- Ties down the wires on a round circuit board in a robot's wrist joint, so that their twisting doesn't pull at the plugs.
- Datum: the board's centre, on its top face; x toward the notch in its edge.
- One bundle comes up through the Ø9 centre hole and is tied with its middle at x 2. Another goes down through the notch, which begins at x 25.5, and is tied at x 29.5. Both run vertically where they are tied.
- Each bundle is a supply pair, 2 to 2.3 mm wide, beside a 1.8 mm bus pair. Cable ties are 2.5 mm wide.
- Fixing: 2.2×6.5 tapping screws from below, through the 1.6 mm board, at x 10.5 and 21.
- 13 mm of height under the cover; it may not conduct.
- Quantity: 6,000 a year.

Two tie points at fixed places and two screws between them make one small bar. PA6 insulates, takes tapping screws and is tough round the ties; at 6,000 a year it is injection moulded.

The bar is 25.5 × 7 × 2.4 mm. Its ends reach 1.5 mm over the centre hole and 3 mm over the notch, so the wires lie against it and not on the board's edge.

Each end carries a closed eye, 8.2 mm high. A slot of 1.6 × 3.2 mm lets the 2.5 mm tie through, and the tie can't slip off while the wires twist. The slots are drafted 1° for a slide that draws sideways.

The screws reach 6.5 − 1.6 = 4.9 mm in. Bosses raise the bar to 5 mm there, so the threads are used fully and no tip sticks out toward the wires. Their holes are Ø1.7.

The part in CadQuery (millimetres):

```python
"""Small cable bracket."""

import cadquery as cq

# brake, encoders, boards and cable way
board_d, way_r, bush_bore = 69, 9, 7

BRACKET_W, BRACKET_T, BRACKET_H = 7, 2.4, 5
EYE_LENGTH, EYE_W, EYE_H, EYE_BAR, EYE_SLOT, TIE_H = 5.8, 4, 8.2, 2.2, (1.6, 3.2), 5  # for a tie 2.5 wide
bracket = (bush_bore / 2 - 0.5, board_d / 2 - way_r + 3)  # outer faces of its two tie eyes
bracket_screws = (bracket[0] + 7.5, bracket[1] - 7.5)


def tie_slots():
    """The two tunnels of a cable bracket, drafted for a slide that draws toward -y."""
    inset = EYE_BAR + EYE_SLOT[0] / 2
    profile = (
        cq.Sketch()
        .push([(bracket[0] + inset, TIE_H), (bracket[1] - inset, TIE_H)])
        .rect(*EYE_SLOT)
        .reset()
        .vertices()
        .fillet(0.4)
    )
    return (
        cq.Workplane("XZ")
        .workplane(offset=-EYE_W / 2)
        .placeSketch(profile)
        .extrude((EYE_W + BRACKET_W) / 2 + 1, taper=-1)
    )


x0, x1 = bracket
plate = (
    cq.Workplane("XY", origin=((x0 + x1) / 2, 0, 0))
    .box(x1 - x0, BRACKET_W, BRACKET_T, centered=(True, True, False))
    .edges("|Z")
    .fillet(1.4)
)

eye_profile = (
    cq.Sketch()
    .push([(x0 + EYE_LENGTH / 2, 0), (x1 - EYE_LENGTH / 2, 0)])
    .rect(EYE_LENGTH, EYE_W)
    .reset()
    .vertices()
    .fillet(0.8)
)
eyes = (
    cq.Workplane("XY")
    .workplane(offset=BRACKET_T)
    .placeSketch(eye_profile)
    .extrude(EYE_H - BRACKET_T, taper=1)
)

part = plate.union(eyes).cut(tie_slots())

for x in bracket_screws:
    boss = cq.Solid.makeCone(2.5, 2.4, BRACKET_H - BRACKET_T, pnt=cq.Vector(x, 0, BRACKET_T))
    part = part.union(cq.Workplane(obj=boss))

result = (
    part.copyWorkplane(cq.Workplane("XY", origin=(0, 0, BRACKET_H)))
    .pushPoints([(x, 0) for x in bracket_screws])
    .hole(2 * 0.85)
)
```
